In an air pressure regulator, a coil spring presses on a rubber diaphragm through this part, with up to 1,418 N, while air at up to 12 bar pushes back from below over an effective 36 mm circle. Taking the diaphragm's flat top as zero, the spring has a ground end 27.5 mm outside and 17.5 mm inside; a plastic stud 14 mm in diameter comes up through the middle and is formed over to a 17 mm head; the diaphragm's soft fold begins 32.3 mm across and rises 1 mm; and fixed ribs at 4.6 mm, reaching inward to 31.8 mm across, must end the part's upward travel after 1.5 mm. It moves in a 41 mm bore, in vented, sometimes damp air at -10 to 60 °C, and 60,000 are needed each year.

The spring needs a flat steel seat, but the diaphragm's fold must not meet a hard edge. A stamped disc of 1.5 mm S355 with a flared lip does both, from one thickness of strip. It is zinc-plated against the damp air.

The flat top ends at 27.5 mm, the spring's own diameter. From there the lip rises at 35° to a 34 mm rim. A flat disc of that size would press into the fold, which begins at 32.3 mm; the flare passes over it.

The same rim is the stop. Its top stands 3.1 mm high, 1.5 mm under the ribs, and overlaps them by 1.1 mm.

At 12 bar the lip carries the diaphragm from the spring's edge out to 18 mm radius: 1.2 MPa × 4.25²/2 = 10.8 N mm per mm of edge, or about 29 MPa in 1.5 mm of steel. The stop loads the disc more. If the spring is backed off while 12 bar still stands below, up to 1.2 MPa × π × 18² = 1,221 N holds the rim against the ribs. On each half of the disc, the air's 611 N acts 7.64 mm from the diameter and the ribs' 10.82 mm from it: 611 × 3.18 = 1,940 N mm. Taken as flat, the two sections there, each 9.95 mm wide and 1.5 mm thick, average about 260 MPa. At the hole's edge a flat disc would see about half as much again, 390 MPa, and yield there a little, as S355 does at 355 MPa. It would not fold: yielded right through, the two sections carry 2 × 9.95 × 1.5²/4 × 355 = 3,970 N mm, twice the 1,940, and the raised lip adds to that. The 14.1 mm hole fits closely round the stud and leaves 1.45 mm under its formed head.

The part in FreeCAD (millimetres):

```python
"""Spring plate. Carries the main spring."""

from math import cos, radians, sin, tan

import FreeCAD as App
import Part
from FreeCAD import Vector

MAIN_D = 27.5
PLATE_D = 34
PLATE_T = 1.5
PLATE_BEND_R = 3
PLATE_FLARE = 35
STUD_D = 14


def lean(length, degrees=0.6):
    """A length times the tangent of an angle: for the bend's corner and the lip's rise."""
    return length * tan(radians(degrees))


def plate_outline(offset, rim=PLATE_D / 2):
    """The spring plate's underside (offset 0) or top (its thickness): flat, bend and flared lip."""
    radius = PLATE_BEND_R + PLATE_T - offset
    corner = MAIN_D / 2 + lean(radius, PLATE_FLARE / 2)
    start, middle, end = [
        Vector(MAIN_D / 2 + radius * sin(radians(a)), 0, offset + radius * (1 - cos(radians(a))))
        for a in (0, PLATE_FLARE / 2, PLATE_FLARE)
    ]
    inner = Vector(hole, 0, offset)
    outer = Vector(rim, 0, offset + lean(rim - corner, PLATE_FLARE))
    edges = [
        Part.LineSegment(inner, start).toShape(),
        Part.Arc(start, middle, end).toShape(),
        Part.LineSegment(end, outer).toShape(),
    ]
    return inner, outer, edges


hole = STUD_D / 2 + 0.05
bottom_inner, bottom_outer, bottom = plate_outline(0)
top_inner, top_outer, top = plate_outline(PLATE_T)
section = Part.Wire(
    bottom
    + [Part.LineSegment(bottom_outer, top_outer).toShape()]
    + top[::-1]
    + [Part.LineSegment(top_inner, bottom_inner).toShape()]
)
plate = Part.Face(section).revolve(Vector(0, 0, 0), Vector(0, 0, 1), 360)

result = plate
Part.show(result)
```
